- Holds a control servo inside a thin wing and carries the cover below it.
- Datum: the servo's output axis; x along it, outboard on the starboard wing, y aft, z up.
- Servo: two lugs 1.5 mm thick, centred at z = 0, with holes at x = 3.2 and y = -7.8 and 20.3. Its case runs from x = -3.8 to 16.2 and y = -5.5 to 18, and is 8 mm high. It goes in and out from below.
- Lower skin: inside face 5.2 to 6.5 mm below the axis. Its opening is 31 x 39 mm with 3 mm corners, centred at x = 3.5, y = 6.
- Upper skin: inside face 6.1 mm above the axis at the rear lug's hole, falling to 5.3 mm at y = 25.8.
- Cover: fills the opening and must come off for service. Its two 2 mm thread-forming screws are at x = -7, y = -9 and at x = 14, y = 21.5.
- Worst load, servo stalled at full throw: 91 N along the sloping rod at x = -7, which is 89 N fore and aft and 19 N up or down, with a torque of 0.35 N·m about the axis.
- 150 a year for this wing.

The frame must follow a curved skin and still hold the servo square to its own axis. Printing in PA12 does both in one piece.

A 2.5 mm thick rim runs round the opening. It laps the skin by 3 mm for glue and stands 2.3 mm into the opening as a ledge for the cover. Two bosses take the cover's screws.

The servo enters from below, so the posts reach over its lugs and the screws go upward into 1.6 mm pilot holes. The posts stop 5.2 mm above the axis, just under the upper skin.

Feet of 6 x 2 mm on a 1 mm rim would not hold a stalled servo. At full throw aft the sloping rod passes only 3.84 mm from the servo's axis, so a stall loads it with 0.35 / 0.00384 = 91 N. With the servo holding both tops square, the 89 N fore and aft give 44.5 x 5.8 / 2 = 129 N·mm, or 32 MPa in such a foot. The torque puts 0.35 / 0.028 = 12.5 N on each lug, and the 19 N put 14 N more on the front one. These 26.5 N act 4.5 mm from the foot and add 30 MPa. The force acts 10 mm to one side of the lugs, which pushes each post sideways with 89 x 10 / 28 = 32 N and adds 8 MPa. The 19 N act there too and tip the servo sideways, which bends each post by 19 x 10 / 2 = 95 N·mm and adds another 8 MPa. That makes 78 MPa, and PA12 breaks at about 48 MPa. A 1 mm rim would fail too: the foot stands on its free ledge, and 129 N·mm spread over 12 mm of it give 65 MPa. The 0.5 mm skin cannot take this bending from the rim's ends, so half of it goes into each side, which is 5.3 mm wide, and gives 73 MPa there.

So the posts are 10 mm wide and their feet 3 mm thick, and the rim is 2.5 mm thick all round. The feet's third millimetre lies on the outside and ends 4.5 mm above the axis, clear of the upper skin. The front lug's 26.5 N then act 5 mm from the foot's middle and give 133 N·mm, so the feet see (129 + 133) / 15 + (93 + 95) / 50 = 21 MPa. Even if both loads bent the rim the same way, it would see 262 / 10.4 = 25 MPa under a foot and 131 / 5.5 = 24 MPa in each side. The thicker rim also shortens the posts by 1.5 mm, which these sums leave out. The stall case still needs a test.

CAD program (CadQuery, mm):

```python
"""Starboard servo frame, built to port and mirrored.

It lies in the wing's axes: x toward the port tip, y aft from the nose, z up from the plane where the skins meet.
The brief's datum is at about (-381, 343, 1.5) here, and its x runs outboard, swept 19 degrees aft.
"""

import math
import cadquery as cq

ROOT_X, TIP_X = 158, 568  # panel seam; start of the winglet
ROOT_LE = 156.5
LE_SWEEP = 28
TE_SWEEP = 16
TE_CURVE = [(0, 430), (20, 415), (40, 402), (60, 392), (100, 378), (140, 368), (165, 364), (185, 363.5), (205, 367), (230, 374)]
THICKNESS, BLUNTNESS, CAMBER, REFLEX_AT = 0.11, 0.35, 0.38, 0.9  # reflexed wing section
SKIN = 0.5
RIM_GAP = 0.08
BOND = SKIN + 0.19  # depth under the outside at which frames and fittings are bonded
WALL = 0.8  # printed shells
ROUTER_R = 3  # inside corner of the servo bay in a trimmed skin
HINGE_AT = 0.75  # of the chord
ELEVON_X = 348
TAPE = 0.5
HORN_X = 369
HORN_AFT = 7
HORN_PIN_AHEAD = 5
HORN_PIN_UP = 14.5
LINK_LONG, ARM_OFFSET, SERVO_Z = 41, 7, 1.5  # servo ahead of the horn's pin and its arm inboard of it
SERVO_BAY, SERVO_BAY_AT = (31, 39), (3.5, 6)  # size; outboard of the horn's line and aft of the servo's axis


def tan(degrees):
    return math.tan(math.radians(degrees))


def steps(a, b, count):
    return [a + (b - a) * k / count for k in range(count + 1)]


def faired(points):
    """The curve of a batten through the points, as a function."""
    xs, ys = zip(*points)
    h, bend = [b - a for a, b in zip(xs, xs[1:])], [0.0] * len(xs)
    for _ in range(50):
        for i in range(1, len(h)):
            kink = (ys[i + 1] - ys[i]) / h[i] - (ys[i] - ys[i - 1]) / h[i - 1]
            bend[i] = (6 * kink - h[i - 1] * bend[i - 1] - h[i] * bend[i + 1]) / (2 * (h[i - 1] + h[i]))

    def at(x):
        i = min(max(sum(knot <= x for knot in xs) - 1, 0), len(h) - 1)
        b = (x - xs[i]) / h[i]
        a = 1 - b
        return a * ys[i] + b * ys[i + 1] + ((a**3 - a) * bend[i] + (b**3 - b) * bend[i + 1]) * h[i] ** 2 / 6

    return at


trailing = faired([*TE_CURVE, *[(TE_CURVE[-1][0] + run, TE_CURVE[-1][1] + run * tan(TE_SWEEP)) for run in range(30, 420, 30)]])


def wing_le(x):
    return ROOT_LE + (x - ROOT_X) * tan(LE_SWEEP)


def foil_squared(s, chord):
    """Square of the wing's half thickness at the share s of its chord."""
    rest = 1 - s
    return s * (1.3 * THICKNESS * chord * rest * (1 + BLUNTNESS * rest**6)) ** 2


def foil_bias(s):
    """The share by which camber raises the upper skin and flattens the lower."""
    return CAMBER * math.tanh(3 * math.sqrt(s)) * (1 - (s / REFLEX_AT) ** 4)


def height(x, y, side):
    """Distance of the outside from the parting plane."""
    chord = trailing(x) - wing_le(x)
    s = (y - wing_le(x)) / chord
    return RIM_GAP + math.sqrt(foil_squared(s, chord)) * (1 + side * foil_bias(s)) + SKIN * s * s


def normal(x, y, side, e=1e-4):
    rise_x, rise_y = height(x + e, y, side) - height(x - e, y, side), height(x, y + e, side) - height(x, y - e, side)
    return cq.Vector(-rise_x, -rise_y, side * 2 * e).normalized()


def level(x, y, side=1, inset=0.0):
    """z of the face that lies inset under the outside."""
    return side * (height(x, y, side) - inset / abs(normal(x, y, side).z))


def on_skin(x, y, side=1, inset=0.0):
    """The plane that touches the outside there, with z pointing out of the aircraft."""
    out = normal(x, y, side)
    return cq.Plane(cq.Vector(x, y, level(x, y, side)) - out * inset, xDir=cq.Vector(0, side, 0).cross(out), normal=out)


def curve(points):
    return cq.Edge.makeSpline(points, parameters=list(range(len(points))))


def band(first, second):
    """The outline of the flat face between two curves."""
    return cq.Wire.assembleEdges([
        curve(first), cq.Edge.makeLine(first[-1], second[-1]),
        curve(second[::-1]), cq.Edge.makeLine(second[0], first[0])])


def slab(rows, side, outer, inner, across=6):
    """A layer between two depths under the outside, over rows (y, x0, x1)."""
    return cq.Solid.makeLoft([
        band(*[[cq.Vector(x, y, level(x, y, side, inset)) for x in steps(x0, x1, across)] for inset in (outer, inner)])
        for y, x0, x1 in rows])


def patch(x0, x1, y0, y1, side, outer, inner):
    return slab([(y, x0, x1) for y in steps(y0, y1, 6)], side, outer, inner)


def hinge_point(x):
    """On the elevon's hinge, in the middle of the hinge strip."""
    y = wing_le(x) + HINGE_AT * (trailing(x) - wing_le(x))
    return cq.Vector(x, y, level(x, y, 1, WALL + TAPE / 2))


HINGE_LINE = (hinge_point(TIP_X) - hinge_point(ELEVON_X)).normalized()
ELEVON_UP = normal(HORN_X, hinge_point(HORN_X).y, 1)
HINGE_PLANE = cq.Plane(hinge_point(HORN_X), xDir=HINGE_LINE, normal=ELEVON_UP - HINGE_LINE * ELEVON_UP.dot(HINGE_LINE))  # x along the hinge, y aft
HORN_PIN = HINGE_PLANE.toWorldCoords((0, HORN_AFT - HORN_PIN_AHEAD, HORN_PIN_UP))
FORWARD = HINGE_LINE.cross(cq.Vector(0, 0, 1)).normalized()
SERVO_PLANE = cq.Plane(cq.Vector(HORN_PIN.x, HORN_PIN.y, SERVO_Z) + FORWARD * LINK_LONG, xDir=HINGE_LINE, normal=FORWARD.cross(HINGE_LINE))  # x along the servo's axis, y aft
SERVO_PLAN = cq.Plane((SERVO_PLANE.origin.x, SERVO_PLANE.origin.y, 0), xDir=(HINGE_LINE.x, HINGE_LINE.y, 0), normal=(0, 0, 1))


def servo_bay(grow=0):
    return (
        cq.Workplane(SERVO_PLAN)
        .center(*SERVO_BAY_AT)
        .rect(SERVO_BAY[0] + 2 * grow, SERVO_BAY[1] + 2 * grow)
        .extrude(-20)
        .edges("|Z")
        .fillet(ROUTER_R + grow)
    )


FRAME_THICK = 2.5  # the posts bend the rim when the servo stalls
SERVO, SERVO_AXIS_IN, LUG_PITCH, LUG_DOWN, LUG_THICK = (23.5, 8, 20), 5.5, 28, 7, 1.5
ARM_Z = 3.2
LUGS = [SERVO_AXIS_IN - SERVO[0] / 2 + way * LUG_PITCH / 2 for way in (1, -1)]
COVER_SCREWS = [(-7, -9), (14, 21.5)]
PILOT = 1.6  # for the 2 mm thread-forming screws
BOTTOM = (True, True, False)
IN_FRAME = BOND + FRAME_THICK / 2 + 0.1
CASE_TOP, LUG_POST = ARM_Z - ARM_OFFSET, 5.2  # negative, as it lies inboard of the horn's line; top of the frame's posts above the servo's axis
LUG_SPOTS = [(CASE_TOP + LUG_DOWN, -x) for x in LUGS]


def under_servo(x, y, inset):
    p = SERVO_PLANE.toWorldCoords((x, y, 0))
    return on_skin(p.x, p.y, -1, inset)


def servo_patch(outer, inner):
    middle = SERVO_PLANE.toWorldCoords((*SERVO_BAY_AT, 0))
    return patch(middle.x - 30, middle.x + 30, middle.y - 32, middle.y + 32, -1, outer, inner)


def servo_frame():
    screw_pads = cq.Workplane(SERVO_PLAN).pushPoints(COVER_SCREWS).circle(2.8).extrude(-20)
    plan = servo_bay(3).cut(servo_bay(-2.3)).union(screw_pads)
    frame = cq.Workplane(obj=servo_patch(BOND, BOND + FRAME_THICK)).intersect(plan)

    for (x, y), way in zip(LUG_SPOTS, (-1, 1)):
        foot = under_servo(x, y + way * 5, IN_FRAME).origin.z - SERVO_Z
        leg = (
            cq.Workplane(SERVO_PLANE)
            .pushPoints([(x, y + way * 5, foot)])
            .box(10, 3, 4.5 - foot, centered=BOTTOM)  # ends lower than the post, clear of the upper skin
        )
        post = (
            cq.Workplane(SERVO_PLANE)
            .pushPoints([(x, y + way * 1.7, LUG_THICK / 2)])
            .box(10, 7.6, LUG_POST - LUG_THICK / 2, centered=BOTTOM)
        )
        pilot = cq.Workplane(SERVO_PLANE).center(x, y).circle(PILOT / 2).extrude(6, both=True)
        frame = frame.union(leg).union(post).cut(pilot)

    screw_planes = [under_servo(*spot, IN_FRAME) for spot in COVER_SCREWS]
    for plane in screw_planes:
        frame = frame.union(cq.Workplane(plane).circle(2.4).extrude(-4))
    for plane in screw_planes:
        frame = frame.cut(cq.Workplane(plane).circle(PILOT / 2).extrude(5, both=True))
    return frame


result = servo_frame().mirror("YZ")
```
